Design the board that holds three blanks on a router's table while they are cut. Datum: the middle of the table's front edge, at its top face; x across, y back.
- Blanks, square-cornered and up to 15 mm thick: 291 x 155, 283 x 150 and 279 x 130 mm, long side across. The operator lifts them out by hand.
- Table: 360 x 750 mm, with M6 T-nuts in slots at x ±22.5, ±67.5, ±112.5 and ±157.5.
- The cutter's axis reaches x ±145, y 30 to 550, and its tip comes down to 2.5 mm above the table. A dust shoe then passes 24.5 mm above the table.
- The machine finds its zero at x 112, y 530, in a round hole.

Cuts go right through the blanks, so the board gets scored and is replaced now and then. One per machine, 40 a year.

A board that gets cut into should be cheap and flat: 18 mm melamine-faced MDF, routed from above on a vacuum table. It covers the full 360 x 750 mm.

The nests are 10 mm deep and 1 mm larger than their blanks each way. The 8 mm floor takes the scoring, and the cutter's stop stays 2.5 mm off the table. A 15 mm blank on 0.2 mm tape then tops out at 8 + 0.2 + 15 = 23.2 mm, just under the shoe's 24.5 mm.

The nests alone don't hold the blanks down, and each has 1 mm of play, so the cutter could shift a blank, or catch a loose piece and throw it. The nests' bare MDF floors are therefore sealed with varnish, and each blank is stuck down with 0.2 mm double-sided tape, with a strip under every piece that gets cut free. A thin scraper loosens the tape before the blank is lifted.

A round cutter can't leave a square corner, so each corner is relieved with a 3.5 mm radius. The front nest has a finger notch 74 mm wide; the middle one has a notch and a 26 mm thumb recess. The rear nest has a notch too, 74 mm wide and 10 mm deep, in the middle of its rear edge from y 527 to 555. Without it, a 15 mm blank could be lifted by the 5.2 mm that stand proud, but one of 10 mm or less would give no hold there.

Four M6 screws at x ±112.5 sit in 8 mm deep counterbores near the ends. An 8 mm hole through the rear nest's floor marks the zero.

The part in build123d (millimetres):

```python
"""Jig."""

from typing import NamedTuple
from build123d import *

DOWN = (0, 0, -1)
BOTH = (-1, 1)
BELOW = (Align.CENTER, Align.CENTER, Align.MAX)
PITCH = {3: 0.5, 4: 0.7, 5: 0.8, 6: 1, 8: 1.25}  # ISO 261 coarse
TAP_DRILL = {3: 2.5, 4: 3.3, 5: 4.2, 6: 5, 8: 6.8}
CLEARANCE = {3: 3.4, 4: 4.5, 5: 5.5, 6: 6.6, 8: 9}  # ISO 273 medium
LEAD_IN = 0.5
BED_W = 360
BED_L = 750
SLOT_PITCH = 45
JIG_T, JIG_DEPTH, JIG_RELIEF = 18, 10, 3.5
JIG_POCKETS = [(292, 42, 198), (284, 212, 363), (280, 404, 535)]  # width, front edge, rear edge
JIG_NOTCH_W, JIG_NOTCHES = 74, [(22, 50), (355, 379), (527, 555)]  # one for each nest
JIG_THUMB_D, JIG_THUMB_AT = 26, (144, 286)
JIG_SCREWS = [(s * 2.5 * SLOT_PITCH, y) for y in (18, BED_L - 18) for s in BOTH]
JIG_DATUM_D = 8
BEAM_Y = 660
HEAD_X = 112
HEAD_DEPTH = 58
FRONT_T = 12
CARRIAGE_FRONT = BEAM_Y - 2 - FRONT_T
HEAD_Y = CARRIAGE_FRONT - 1 - HEAD_DEPTH
SADDLE_DEPTH = 57
ROUTER_Y = HEAD_Y - SADDLE_DEPTH


class Holes(NamedTuple):
    """A pattern of like holes: kind is drill, tap, ream or bore. head without sunk is a countersink."""
    kind: str
    d: float
    depth: float
    into: tuple
    at: list
    through: bool = False
    head: float = 0
    sunk: float = 0

    @property
    def pilot(self):
        """Diameter and depth of the drill that goes before a tap or reamer."""
        if self.kind == "tap":
            return TAP_DRILL[self.d], self.depth + (0 if self.through else round(2 * PITCH[self.d], 1))
        return round(self.d - 0.2, 1), self.depth + (0 if self.through else 0.6)


def drilled(d, depth, into, at):
    return Holes("drill", d, depth, into, at, True)


def mouths(holes, down=0):
    """A place at each hole of a pattern, with z pointing out of it."""
    return [Plane(Vector(p) + Vector(holes.into) * down, z_dir=-Vector(holes.into)).location for p in holes.at]


def cut_holes(table):
    """Cuts a table of hole patterns into the part that is being built."""
    for holes in table.values():
        with Locations(*mouths(holes)):
            Cylinder(holes.d / 2, holes.depth, align=BELOW, mode=Mode.SUBTRACT)
            if holes.kind in ("tap", "ream") and not holes.through:
                Cylinder(holes.pilot[0] / 2, holes.pilot[1], align=BELOW, mode=Mode.SUBTRACT)
            if holes.kind in ("ream", "bore"):
                Cone(holes.d / 2, holes.d / 2 + LEAD_IN, LEAD_IN, align=BELOW, mode=Mode.SUBTRACT)
            if holes.sunk:
                Cylinder(holes.head / 2, holes.sunk, align=BELOW, mode=Mode.SUBTRACT)
            elif holes.head:
                Cone(holes.d / 2, holes.head / 2, (holes.head - holes.d) / 2, align=BELOW, mode=Mode.SUBTRACT)


def jig_nests():
    """Each takes a flat blank, which is taped down on the varnished floor."""
    with BuildSketch() as nests:
        for width, front, rear in JIG_POCKETS:
            with Locations((0, (front + rear) / 2)):
                Rectangle(width, rear - front)
    return nests.sketch


def jig_notches():
    """To lift the blanks by."""
    with BuildSketch() as notches:
        for front, rear in JIG_NOTCHES:
            with Locations((0, (front + rear) / 2)):
                RectangleRounded(JIG_NOTCH_W, rear - front, JIG_RELIEF)
        with Locations(JIG_THUMB_AT):
            Circle(JIG_THUMB_D / 2)
    return notches.sketch


def jig_pockets():
    """The nests with their notches, and with corners that are relieved for square blanks."""
    with BuildSketch() as pockets:
        add(jig_nests())
        add(jig_notches())
        for width, front, rear in JIG_POCKETS:
            with Locations((0, (front + rear) / 2)), GridLocations(width - 2, rear - front - 2, 2, 2):
                Circle(JIG_RELIEF)
    return pockets.sketch


JIG_HOLES = {
    "slot screws": Holes("drill", CLEARANCE[6], JIG_T, DOWN, [(x, y, JIG_T) for x, y in JIG_SCREWS], True, 12, 8),
    "datum": drilled(JIG_DATUM_D, JIG_T - JIG_DEPTH, DOWN, [(HEAD_X, ROUTER_Y, JIG_T - JIG_DEPTH)]),
}

with BuildPart() as jig:
    Box(BED_W, BED_L, JIG_T, align=(Align.CENTER, Align.MIN, Align.MIN))
    extrude(Plane.XY.offset(JIG_T) * jig_pockets(), -JIG_DEPTH, mode=Mode.SUBTRACT)
    cut_holes(JIG_HOLES)

result = jig.part
```
